- Outer skin at the foot of the right front pillar of a delivery van.
- Datum: centre plane, ground, and the pillar's front seam; x outboard, y rearward.
- Outer surface, to run on from the panel behind: from x = 800 at z = 682 straight to x = 850 at z = 882, a soft crease there, then a slight crown to x = 856 at z = 1,100.
- The panel ahead ends at y = −2; the one behind starts at y = 226.
- Below, the bumper's top edge rises from z = 779 at the front to 798 at the rear.
- Above, a window pane is bonded over the outside from z = 1,120 up and wants at least 20 mm of lap.
- Behind it run two aluminium body rails, each 40 mm high, centred at z = 850 and 1,100. Their faces can be set to suit.
- Load: a leaning person. Sun, frost, stones. 50 a year.

The surface bends in one direction only, so flat sheet can make it: laser-cut, then rolled with one crease. I take 2 mm 5052-H32. It grows with the aluminium rails, so a thin, stiff glue line holds; a plastic panel would pull on that line in every frost.

The crease turns 11.5° at a 20 mm radius and stiffens the lower part. Above it the sheet follows a 4,000 mm radius.

The panel is 223 mm wide and leaves seams of 2 and 3 mm to its neighbours. Its lower edge follows the bumper's slope with a 4 mm gap, since the plastic below moves with heat. The top ends at z = 1,142, which gives the pane 22 mm of lap.

There are no holes, because both rails are glued. All cut edges are broken by 0.3 mm, so that the paint holds on them and hands are safe.

The model, in OpenSCAD:

```openscad
// Pillar foot right. Here y = 0 is the pillar's rear seam, 225 mm behind the brief's datum, and outboard is -x on the finished part.

$fn = 96;
eps = 0.05;

SKIN = 2;
SEAM = 2;  // gap between two panels
EDGE_BREAK = 0.3;  // on cut edges that a hand meets
LAP = 22;  // overlap of bonded panels
TUCK = [800, 682];
CREASE = [850, 882];
WAIST = [872, 1377];  // the waist is where the crown's tangents meet
SHOULDER = [782, 1865];
CREASE_R = 20;
WAIST_R = 4000;
PILLAR_Y = -225;
GLASS_Z = [1120, 1675];
SKIRT_LEDGE = [835, 0, 798];  // the skirt's top edge at the pillar's rear seam
BUMPER_LEDGE = [825, PILLAR_Y, 779];  // the bumper's top edge at the pillar's front seam
LEDGE_GAP = 4;
ROOM_X = 700;  // inboard end of the room behind the flank

function heading(a, b) = atan2(b[1] - a[1], b[0] - a[0]);
function left(angle) = [-sin(angle), cos(angle)];

// The arc that rounds a left turn at a corner, moved to its left by depth.
function rounded(before, corner, after, radius, depth) =
    let (
        a = heading(before, corner),
        b = heading(corner, after),
        centre = corner + left((a + b) / 2) * radius / cos((b - a) / 2),
        steps = ceil(1.5 * sqrt(radius))
    )
    [for (i = [0:steps]) centre - left(a + (b - a) * i / steps) * (radius - depth)];

// All the room inboard of the flank's outer face, from depth on.
module flank_room(depth) {
    translate([0, 10, 0])
        rotate([90, 0, 0])
            linear_extrude(height = 10 - PILLAR_Y + 10)
                polygon(concat(
                    [TUCK + left(heading(TUCK, CREASE)) * depth],
                    rounded(TUCK, CREASE, WAIST, CREASE_R, depth),
                    rounded(CREASE, WAIST, SHOULDER, WAIST_R, depth),
                    [SHOULDER + left(heading(WAIST, SHOULDER)) * depth],
                    [[ROOM_X - depth, SHOULDER[1]], [ROOM_X - depth, TUCK[1]]]
                ));
}

// The room under the ledge line, cut square to the flank's lower face.
module skirt_room(inset) {
    lean = 90 - heading(TUCK, CREASE);
    front = (BUMPER_LEDGE[2] + LEDGE_GAP - TUCK[1]) / cos(lean);
    rear = (SKIRT_LEDGE[2] + LEDGE_GAP - TUCK[1]) / cos(lean);
    translate([TUCK[0], PILLAR_Y, TUCK[1]])
        rotate([0, lean, 0])
            translate([0, 0, front])
                rotate([atan2(rear - front, SKIRT_LEDGE[1] - PILLAR_Y), 0, 0])
                    translate([-200, -50, inset - 200])
                        cube([250, 350, 200]);
}

// The room past one cut side of the panel, moved into the panel by inset.
module beyond(side, inset) {
    if (side == "front")
        translate([600, -300, 600])
            cube([300, PILLAR_Y + SEAM / 2 + inset + 300, 1400]);
    else if (side == "rear")
        translate([600, -SEAM / 2 - inset, 600])
            cube([300, 50, 1400]);
    else if (side == "top")
        translate([600, -300, GLASS_Z[0] + LAP - inset])
            cube([300, 350, 900]);
    else
        skirt_room(inset);
}

SIDES = ["front", "rear", "top", "bottom"];

module trimmed_room(depth, inset) {
    difference() {
        flank_room(depth);
        for (side = SIDES) beyond(side, inset);
    }
}

module pillar_foot() {
    difference() {
        // outer face with its broken edges
        hull() {
            trimmed_room(0, EDGE_BREAK);
            trimmed_room(EDGE_BREAK, 0);
        }
        flank_room(SKIN);
        // broken edges of the inner face
        for (side = SIDES)
            hull() {
                intersection() {
                    flank_room(SKIN - EDGE_BREAK - eps);
                    beyond(side, -eps);
                }
                intersection() {
                    flank_room(SKIN + eps);
                    beyond(side, EDGE_BREAK + eps);
                }
            }
    }
}

mirror([1, 0, 0]) pillar_foot();
```
